On a lithium cell's lid, a metal ring welded to the positive post holds the post up against its seal. This part keeps ring and post off the lid. Heights are from the lid's top; the datum is the post's axis.

- Post: 16 mm across, in an 18.2 mm hole. A rubber sleeve lines the hole's lowest 1.3 mm; the lid is 3.5 mm thick.
- Ring: 22 mm square with 4 mm corners, 2 mm thick, its top at 3.1 mm.
- The lid has four round recesses, 4 mm across and 0.7 mm deep, at 10.8 mm either way from the axis.
- A terminal block, 36 x 16 mm, lies at 3.1 mm, centred 12 mm inboard. It can be pushed down with 1,000 N, up to 9 mm to one side, and must be borne there.
- Bolts put 6 Nm on the post, which may not turn.
- Keep clear of the filling port, whose edge is 27 mm inboard.
- The seal's push lasts ten years, and the ring is laser welded in place.
- 2,000,000 a year.

This insulator stays under load for ten years, so I mould it in PPS with 40% glass, which creeps little. It is moulded round the ring, which leaves no play between them.

The body is 27 mm square, with a 1.1 mm floor between ring and lid. A spigot, 18 mm across and 2 mm long, lines the upper part of the lid's hole and stops short of the rubber sleeve.

Four pegs, 4.08 mm across, press into the lid's recesses. They sit 15.3 mm from the axis, so 6 Nm puts 6 / (4 x 0.0153) = 98 N on each, or 7.5 MPa in shear. The ring's square outline passes the torque to the collar.

A 35 x 15 mm shelf runs on inboard, level with the ring at 3.1 mm, and bears the block when it is pushed down. Elsewhere the rim stops at 2.8 mm. The outer sides have 2 degrees of draft. The terminal's full load, off to one side, remains to be tested.

The part in build123d (millimetres):

```python
"""Positive collar."""

from build123d import *

HEIGHT = 204.5
POST_D = 16
POST_TOP = 207.2
FILM = 0.1
PATCH_T = 0.3
PLAY = 0.1  # a side, round moulded pieces
POST_HOLE = 18.2
PEG_D, PEG_H, PEG_AT, PEG_TIGHT = 4, 0.7, 10.8, 0.08  # the lid's recesses; the pegs are PEG_TIGHT wider
COLLAR, COLLAR_R, COLLAR_H, SPIGOT_L = 27, 4, 2.8, 2
SHELF_L, SHELF_W = 35, 15  # the collar runs on under the terminal block and bears it, flush with the ring
RING = 22
RING_R = 4
RING_T = 2
DRAFT = 1
ROOT_R = 0.4
BLOCK_AT = -12
BLOCK_R = 1.5
LID_TOP = HEIGHT - PATCH_T - FILM
RING_SEAT = POST_TOP - RING_T - LID_TOP
shelf = True

with BuildPart() as collar:
    with BuildSketch():
        RectangleRounded(COLLAR, COLLAR, COLLAR_R)
    extrude(amount=COLLAR_H, taper=2 * DRAFT)
    fillet(collar.edges().group_by(Axis.Z)[-1], ROOT_R)
    if shelf:
        with BuildSketch():
            with Locations((0, BLOCK_AT)):
                RectangleRounded(SHELF_L, SHELF_W, BLOCK_R)
        extrude(amount=RING_SEAT + RING_T, taper=2 * DRAFT)
    with BuildSketch():
        Circle(POST_HOLE / 2 - PLAY)
    extrude(amount=-SPIGOT_L)
    with BuildSketch():
        with GridLocations(2 * PEG_AT, 2 * PEG_AT, 2, 2):
            Circle((PEG_D + PEG_TIGHT) / 2)
    extrude(amount=PLAY - PEG_H)
    with BuildSketch(Plane.XY.offset(RING_SEAT)):
        RectangleRounded(RING, RING, RING_R)
    extrude(amount=RING_T, mode=Mode.SUBTRACT)
    Hole(POST_D / 2 + PLAY)

result = collar.part
```
